Spirits will drip round a shot glass on a weighing platform, and they must not reach the load cell's screw below it. Provide the barrier; one is needed a year.

With the glass's axis as origin, the plate below measures 100 × 54 mm with 20 mm corner radii. It has a 16 mm hole in the middle, in which a screw head ends 0.5 mm below the surface. M3 screws pass through at y ±22.5. A ring-shaped plate that locates the glass will be bonded on top. The glass stands directly on your part, on a ring 26 to 31 mm across, and may be pressed down with 49 N.

A spout hangs above the rim, so use no more than 1 mm of height. The platform should stay see-through.

What is needed is an unbroken skin over the 16 mm hole, as thin as is practical. Clear PET film of 0.5 mm does it: it stands up to spirits, is tough at that thickness and uses half of the height allowed.

The film needs no strength over the hole. The glass touches it only from 26 mm outwards, where the plate below backs it, so the 49 N goes straight through as pressure. The screw head stays 0.5 mm clear.

The outline follows the plate, 100 × 54 mm with 20 mm radii, so the ring-shaped plate above can be bonded to it all over. The only openings are two 3.4 mm holes for the M3 screws, well outside the glass's foot.

It is cut by laser, which needs no die for a single piece.

CAD program (CadQuery, mm):

```python
"""Drip liner."""

import cadquery as cq

M3_HOLE = 3.4
PLATFORM_W, PLATFORM_L, PLATFORM_R, PLATFORM_BOLTS = 100, 54, 20, 45
DRIP_T = 0.5  # clear PET that closes the pocket's floor

result = (
    cq.Workplane("XY")
    .box(PLATFORM_W, PLATFORM_L, DRIP_T, centered=(True, True, False))
    .edges("|Z")
    .fillet(PLATFORM_R)
    .faces(">Z")
    .workplane(origin=(0, 0, DRIP_T))
    .pushPoints([(0, -PLATFORM_BOLTS / 2), (0, PLATFORM_BOLTS / 2)])
    .hole(M3_HOLE)
)
```
